- Gives a rotary lip seal a track to run on, where the cast aluminium body would wear.
- Fits on the body's turned journal, 140.01 diameter.
- Datum: the end face of a 140 × 156 bearing's inner ring on the same journal. The body's shoulder is 13.5 away. The part between them must pass the bearing's axial clamping force to that shoulder.
- Seal: for a 145 mm shaft, 7 wide, lying from 5 to 12. It is pushed on from the bearing's side.
- Up to 60 rpm, both directions. Grease on one side, weld dust on the other.
- 5 to 40 °C, and it must not creep on the journal.
- 300 a year.

Dust under a seal lip cuts soft metal, so the track is 420 stainless, turned from tube, hardened and then plunge-ground inside and outside. Rubbing speed is only π × 0.145 × 1 = 0.46 m/s.

The wall is 2.5, from the journal to the seal's 145. The bore is ground to 139.976, a press of 0.018 on the radius. That stretches the ring by about 200,000 × 0.018 / 70 = 51 MPa, which is mild. At 5 °C the aluminium shrinks away by some 0.012, so the ring still grips.

It fills the whole 13.5 between bearing and shoulder. Its length is ground to suit, so the ring itself carries the clamping force and the bearing can't sit loose.

The outer edge on the bearing's side has a 0.8 chamfer, over which the seal's lip rides on. The bore has a 0.5 chamfer at the shoulder, to clear the corner there.

The part in build123d (millimetres):

```python
"""Wear ring. The bearing's end face, from which the brief measures, lies at z = 62, and the body's shoulder at z = 75.5."""

from math import acos, atan2, cos, hypot, pi, radians, sin, tan
from build123d import *

POINT = tan(radians(31))  # depth of a drill's point, by its radius


def runs(circles):
    """The straight runs of a belt: start, end, and the direction of the outward normal."""
    lines = []
    for (u, v, r), (s, t, q) in zip(circles, circles[1:] + circles[:1]):
        normal = atan2(t - v, s - u) - acos((r - q) / hypot(s - u, t - v))
        lines.append(((u + r * cos(normal), v + r * sin(normal)), (s + q * cos(normal), t + q * sin(normal)), normal))
    return lines


def chamfered(profile):
    """A turned profile (r, z) or (r, z, chamfer), with its chamfers as points."""
    points = []
    for before, (r, z, *size), after in zip(profile[-1:] + profile, profile, profile[1:] + profile[:1]):
        for other in (before, after) if size else ():
            share = size[0] / hypot(other[0] - r, other[1] - z)
            points.append((r + (other[0] - r) * share, z + (other[1] - z) * share))
        points += [] if size else [(r, z)]
    return points


TIGHT = 0.006
THIN = 8
BODY_BEARING = 70
LAND = 2.5  # height of a shoulder at a bearing's ring
BEND_SEAT = 54
SEAL_TRACK = BODY_BEARING + LAND
BEND_SHOULDER = 75.5
WEAR_RING = [(BODY_BEARING - 2 * TIGHT, BEND_SEAT + THIN, 0.3), (SEAL_TRACK, BEND_SEAT + THIN, 0.8), (SEAL_TRACK, BEND_SHOULDER, 0.3), (BODY_BEARING - 2 * TIGHT, BEND_SHOULDER, 0.5)]


def loop(circles, frame=Plane.XY):
    edges, lines = [], runs(circles)
    at = lambda u, v: frame.from_local_coords((u, v, 0))
    for (u, v, r), (_, start, before), (end, onward, after) in zip(circles, lines[-1:] + lines, lines):
        if abs(r) > 1e-6:
            turn = (after - before) % (2 * pi) if r > 0 else -((before - after) % (2 * pi))
            edges.append(Edge.make_three_point_arc(at(*start), at(u + r * cos(before + turn / 2), v + r * sin(before + turn / 2)), at(*end)))
        edges.append(Edge.make_line(at(*end), at(*onward)))
    return Wire(edges)


def outline(circles, frame=Plane.XY):
    return Face(loop(circles, frame))


def section(profile):
    """The half section of a turned piece, to be revolved about z."""
    return Face(Wire.make_polygon([(r, 0, z) for r, z in chamfered(profile)]))


def prism(circles, start, end, frame=Plane.XY):
    return Solid.extrude(outline(circles, frame.offset(start)), frame.z_dir * (end - start))


def hole_cutter(holes):
    r, flat = holes.d / 2, holes.through or holes.sink and not holes.sink[1]
    profile = [(0, 0), (r, 0), (r, -holes.depth - 0.01 * holes.through), (0, -holes.depth - 0.01 * holes.through - (0 if flat else r * POINT))]
    if holes.reamed and holes.d > 13 and not holes.through:  # a large reamer leaves a step above the drill's cone
        profile[2:] = [(r, 0.5 - holes.depth), (r - 0.25, 0.5 - holes.depth), (r - 0.25, -holes.depth), (0, -holes.depth - (r - 0.25) * POINT)]
    if holes.thread:
        size, _, length = holes.thread
        profile[1:2] = [(size / 2, 0), (size / 2, -length), (r, -length)]
        profile = [(0, 0), (size / 2, 0), (size / 2, -length - 0.01), (0, -length - 0.01)] if holes.through else profile
    if holes.sink and holes.sink[1]:
        profile[0:1] = [(0, holes.sink[1] + 0.01), (holes.sink[0] / 2, holes.sink[1] + 0.01), (holes.sink[0] / 2, 0)]
    return Solid.revolve(section(profile), 360, Axis.Z)


def drill(*patterns):
    """Feature: cuts patterns of holes into the part that is being built."""
    cutters = [hole_cutter(holes) for holes in patterns]
    cut(*[cutter.moved(holes.face.location * Pos(*spot)) for holes, cutter in zip(patterns, cutters) for spot in holes.spots],
        *[prism(holes.slot, -holes.depth, 0, holes.face) for holes in patterns if holes.slot])


def cut(*solids):
    """Feature: takes solids away."""
    add(list(solids), mode=Mode.SUBTRACT)


def turned(profile, *holes):
    """A piece that is one revolved profile and its holes."""
    with BuildPart() as piece:
        revolve(section(profile), Axis.Z)
        drill(*holes)
    return piece.part


result = turned(WEAR_RING)
```
